Seal for a small service lid on a robot's connector panel, opened whenever a battery cell is changed.

- Lid: 62 by 144 mm, 6 mm corner radii, flat steel, painted.
- Opening behind it: 48 by 104 mm, 3 mm corner radii, on the same centre.
- Two M5 screws, 65 mm above and below the centre, pull the lid down. Each carries a washer 10 mm across and 1 mm thick between lid and panel, which sets the gap.
- Must keep out dust and strong water jets (IP56), with only two screws to press it.
- 0 to 45 °C, 200 a year.

Two screws cannot press a hard rubber sheet evenly along 144 mm, so the material must be soft. Closed-cell foam seals at low pressure and does not soak up water.

The washers hold the gap at 1 mm. I choose 1.5 mm foam, which is squeezed by a third however hard someone tightens the screws. The holes are 10.4 mm, so that the washers sit inside them and not on the foam.

Outline and window follow lid and opening. That leaves a band 7 mm wide along the sides. Between window and screw holes there are 7.8 mm, so the seal runs unbroken inside the screws and water entering along a thread stays outside it. Cutting by laser avoids a die, which 200 a year would hardly repay.

The model, in FreeCAD:

```python
"""Hatch gasket."""

import FreeCAD as App
import Part
from FreeCAD import Vector


def grid(xs, ys=(0,)):
    return [Vector(x, y, 0) for x in xs for y in ys]


def both(size):
    return -size / 2, size / 2


GASKET = 1.5
PANEL = (312, 144, 4)
PANEL_SCREWS = grid((-140, -5, 140), both(130))
HATCH = (62, *PANEL[1:])
HATCH_OPENING = (48, 104)
HATCH_SCREWS = [Vector(0, at.y, 0) for at in PANEL_SCREWS[2:4]]


def block(xs, ys, zs, radius):
    """A rectangle with round corners, raised from the first height to the second."""
    box = Part.makeBox(xs[1] - xs[0], ys[1] - ys[0], zs[1] - zs[0], Vector(xs[0], ys[0], zs[0]))
    middle = sum(zs) / 2
    corners = [e for e in box.Edges if abs(e.CenterOfMass.z - middle) < 1e-6]
    return box.makeFillet(radius, corners)


def holes(places, d, depth):
    return [Part.makeCylinder(d / 2, depth, place) for place in places]


size = HATCH
window = HATCH_OPENING
radius = 3
screw_places = HATCH_SCREWS

gasket = block(both(size[0]), both(size[1]), (0, GASKET), radius=6)
gasket = gasket.cut(block(*map(both, window), (0, GASKET), radius=radius))
for hole in holes(screw_places, 10.4, GASKET):  # a washer in each hole limits the squeeze
    gasket = gasket.cut(hole)

result = gasket
Part.show(result)
```
